A servo tilts a drone's spray nozzles through a short flat link. At each end the link must swing freely on a small arm, and this part is what it swings on.

Measured from the arm's flat face:
- The arm has an M2.5 thread, square to the face.
- The link is aluminium, 1.5 mm thick, with a reamed 4.0 mm eye. Its near face is 0.5 mm away.
- An M2.5 button screw, head 4.75 mm across, goes in from the link's side. It must be fully tight.
- The link swings through 90°, 45° to each side of square to the arm. It carries up to 163 N when the servo stalls at either end (1.5 N m on a 13 mm arm, 45° off square).
- Slack shows as jitter of the jets. Water and alkaline spray get in, and nobody will oil it.
- 20 a year.

The screw has to be tight and the link free, so the screw must clamp the bush and not the link. The bush is 2.2 mm long in all. A 0.5 mm flange keeps the link off the arm, and the 1.7 mm journal beyond it is 0.2 mm longer than the link is thick.

The journal is 3.95 mm, so the eye has 0.05 mm of play. At stall the pressure is at most 163 / (3.95 × 1.5) = 28 MPa, which brass carries dry at this slow swing. Brass C360 also turns cleanly at such a size and doesn't rust. But in the wet it makes bare aluminium corrode, and an aluminium eye then wears loose or jams. So the link's designer is asked to make the link of stainless steel 304 instead, still 1.5 mm thick with a reamed 4.0 mm eye. The bush is drawn to fit that link.

The bore is 2.6 mm, close round the screw, and leaves a wall of nearly 0.7 mm. The flange is 6 mm across. On the other side the screw's own head, wider than the eye, keeps the link on.

CAD program (FreeCAD, mm):

```python
"""Link bush."""

import FreeCAD as App
import Part
from FreeCAD import Vector

LINK_T = 1.5
LINK_PIN = 3.5


def half_section(outside, inside):
    """The half section of a turned piece, from (diameter, z) points that both run from its lower end up."""
    points = [Vector(d / 2, 0, z) for d, z in [*outside, *inside[::-1]]]
    return Part.Face(Part.makePolygon([*points, points[0]]))


LINK_BUSH_L = 0.5 + LINK_T + 0.2
LINK_BUSH_OUTSIDE = [(6, 0), (6, 0.5), (LINK_PIN + 0.45, 0.5), (LINK_PIN + 0.45, LINK_BUSH_L)]
LINK_BUSH_INSIDE = [(2.6, 0), (2.6, LINK_BUSH_L)]

section = half_section(LINK_BUSH_OUTSIDE, LINK_BUSH_INSIDE)
result = section.revolve(Vector(0, 0, 0), Vector(0, 0, 1), 360)
Part.show(result)
```
